A driven wheel needs a core that carries its tyre, turns on a fixed axle and takes its torque from a chain wheel; 40 are needed a year, and the shop's lathe can't swing them. From the wheel's mid-plane, the press-on tyre has a steel band of 480 mm nominal bore, bevelled 3 mm at both ends, 340 wide and centred; two roller bearings, 215 mm outside and 58 wide, have their inner faces at ±72 mm; 268 mm bearing caps seat at ±140 with eight M12 screws on a 242 mm circle; and inboard, the chain wheel seats at 212 mm on a 292 mm spigot, with sixteen M16 screws on a 328 mm circle. The wheel carries 167 kN at 11 rpm and up to 15.6 kN m either way, on indoor concrete.

One casting can join rim, hub and chain wheel flange with no welds in the load path. Ductile iron has the toughness for a wheel, and 40 a year suits sand moulds.

A 24 mm web stands in the mid-plane. The rim overhangs it by 158 mm each way, so eight 20 mm ribs a side support it. The rim is 480.5 mm across, which gives the band its press fit, and tapers to 480.25 mm at both ends, so that the band's bevels start the tyre and its grip comes on gradually.

Inboard, the hub flares to 368 mm to reach the chain wheel's screws, with a 292 mm recess that clears the bearing cap and centres the spigot. The flare undercuts that side's pocket, so it needs a sand core. Sixteen M16 screws at about 110 kN hold 16 × 110 × 0.15 × 0.164 = 43 kN m by friction.

Seats are milled and ground. Four M8 threads in the web hold the casting for this.

The model, in CadQuery:

```python
"""Drive core."""

import math
import cadquery as cq

SIDES = (1, -1)  # inboard, outboard
COARSE = {3: 0.5, 4: 0.7, 5: 0.8, 6: 1, 8: 1.25, 10: 1.5, 12: 1.75, 16: 2, 20: 2.5, 24: 3}
TYRE_W = 340
TYRE_SEAT = 480
RIM_D, RIM_BORE = TYRE_SEAT + 0.5, 446  # pressed on so, a drive tyre holds 65 kN m
HUB_L, HUB_D, HUB_BORE, CORE_WEB, CORE_RIB, CORE_FILLET, CORE_DRAFT = 280, 268, 195, 24, 20, 8, 1.5
CORE_RIBS = 8
BEARING_D = 215
BEARING_Z = 72
BEARING_SEAT = BEARING_D - 0.05  # P7, as the outer rings turn
LEAD_IN = 1
CAP_PCD = 242
CAP_SCREWS = 8
CARRIER_D = 368
CARRIER_Z = 212
CARRIER_PILOT = 292
CARRIER_PCD = 328
CARRIER_SCREWS = 16
FIXTURE_PCD = 408


def bolt_circle(pcd, count, start=0):
    return [(pcd / 2 * math.cos(a), pcd / 2 * math.sin(a)) for a in (math.radians(start + k * 360 / count) for k in range(count))]


def top(z):
    return cq.Plane((0, 0, z), (1, 0, 0), (0, 0, 1))


def bottom(z):
    return cq.Plane((0, 0, z), (1, 0, 0), (0, 0, -1))


def fixture_holes(pcd, t):
    """Threads by which the casting is held while its seats are machined."""
    return top(t / 2), bolt_circle(pcd, 4), 8, t + 6, min(t + 3, 27)


def round_piece(*points):
    """A round piece from half its section, as (diameter, z)."""
    return cq.Workplane("XZ").polyline([(d / 2, z) for d, z in points]).close().revolve(360, (0, 0, 0), (0, 1, 0))


def drill(piece, *sets):
    """Drills and taps the piece."""
    for plane, spots, d, depth, tap in sets:  # drilled against the plane's normal; tap: the thread's depth
        core = round(d - COARSE[d], 1)
        hole = round_piece((0, -depth - 0.3 * core), (core, -depth), (core, -tap), (d, -tap), (d, 0), (0, 0)).val()
        piece = piece.cut(cq.Workplane(plane).pushPoints(spots).eachpoint(lambda loc: hole.moved(loc), True))
    return piece


def both_ends(half):
    return [(d, -z) for d, z in reversed(half)] + half


CAP_BOLTS, CARRIER_BOLTS = bolt_circle(CAP_PCD, CAP_SCREWS, 22.5), bolt_circle(CARRIER_PCD, CARRIER_SCREWS)
CORE_HOLES = [
    fixture_holes(FIXTURE_PCD, CORE_WEB),
    *((face, CAP_BOLTS, 12, 36, 30) for face in (top(HUB_L / 2), bottom(-HUB_L / 2))),
    (top(CARRIER_Z), CARRIER_BOLTS, 16, 37, 30),  # the chain wheel's sixteen screws hold 43 kN m on this face
]


def drafted(d, z, to):
    """Diameter, nearer the parting, of a boss that is d across at z."""
    return d + 2 * (z - to) * math.tan(math.radians(CORE_DRAFT))


def rim_outline(width):
    return both_ends([(RIM_D, width / 2 - 6), (RIM_D - 0.25, width / 2)])  # a taper leads the tyre on


def core_blank():
    """Rim, web, ribs and a solid hub."""
    web, face = CORE_WEB / 2, HUB_L / 2
    pocket = [(RIM_BORE, TYRE_W / 2), (drafted(RIM_BORE, web, TYRE_W / 2), web), (drafted(HUB_D, face, web), web)]
    outboard = [*pocket, (HUB_D, face), (0, face)]
    # the hub flares out to carry the chain wheel
    inboard = [
        *pocket,
        (drafted(HUB_D, face, BEARING_Z), BEARING_Z),
        (drafted(CARRIER_D, CARRIER_Z, face), face),
        (CARRIER_D, CARRIER_Z),
        (0, CARRIER_Z),
    ]
    blank = round_piece(*rim_outline(TYRE_W), *inboard, *[(d, -z) for d, z in reversed(outboard)])
    blank = blank.edges("%CIRCLE").filter(lambda e: abs(e.Center().z) < web + 1).fillet(CORE_FILLET)

    pitch, rib_h = 360 / CORE_RIBS, face - CORE_FILLET
    rib_r, rib_l = (HUB_D + RIM_BORE) / 4, (RIM_BORE - HUB_D) / 2 + CORE_FILLET
    narrowing = 2 * rib_h * math.tan(math.radians(CORE_DRAFT))
    inboard_ribs = (
        cq.Workplane("XY")
        .polarArray(rib_r, pitch / 4, 360, CORE_RIBS)
        .rect(rib_l, CORE_RIB)
        .extrude(rib_h, taper=CORE_DRAFT)
    )
    outboard_rib = (
        cq.Workplane("XY")
        .rect(rib_l, CORE_RIB)
        .workplane(offset=-rib_h)
        .rect(rib_l - narrowing, CORE_RIB - narrowing)
        .loft()
        .val()
    )
    outboard_ribs = (
        cq.Workplane("XY")
        .polarArray(rib_r, -pitch / 4, 360, CORE_RIBS)
        .eachpoint(lambda loc: outboard_rib.moved(loc), True)
    )

    def at_rib_root(edge, side):
        """Whether a rib meets the web, hub or rim here; its long top edges stay sharp."""
        c = edge.Center()
        z = side * c.z
        if not web - 1 < z < rib_h + 1:
            return False
        angle = math.degrees(math.atan2(c.y, c.x)) - side * pitch / 4
        off = (angle + pitch / 2) % pitch - pitch / 2
        return abs(off) < 5 and (z < rib_h - 1 or edge.Length() < CORE_RIB)

    for side, ribs in zip(SIDES, (inboard_ribs, outboard_ribs)):
        blank = blank.union(ribs)
        blank = blank.edges().filter(lambda e: at_rib_root(e, side)).fillet(CORE_FILLET / 2)
    return blank


def make_wheel_core():
    face = HUB_L / 2
    bore = round_piece(*both_ends([
        (HUB_BORE, BEARING_Z),
        (BEARING_SEAT, BEARING_Z),
        (BEARING_SEAT, face - LEAD_IN),
        (BEARING_SEAT + 2 * LEAD_IN, face),
        (0, face),
    ]))
    # room for the bearing cap, and the chain wheel's pilot
    pilot = cq.Workplane(top(face)).circle(CARRIER_PILOT / 2).extrude(CARRIER_Z - face)
    return drill(core_blank().cut(bore).cut(pilot), *CORE_HOLES)


result = make_wheel_core()
```
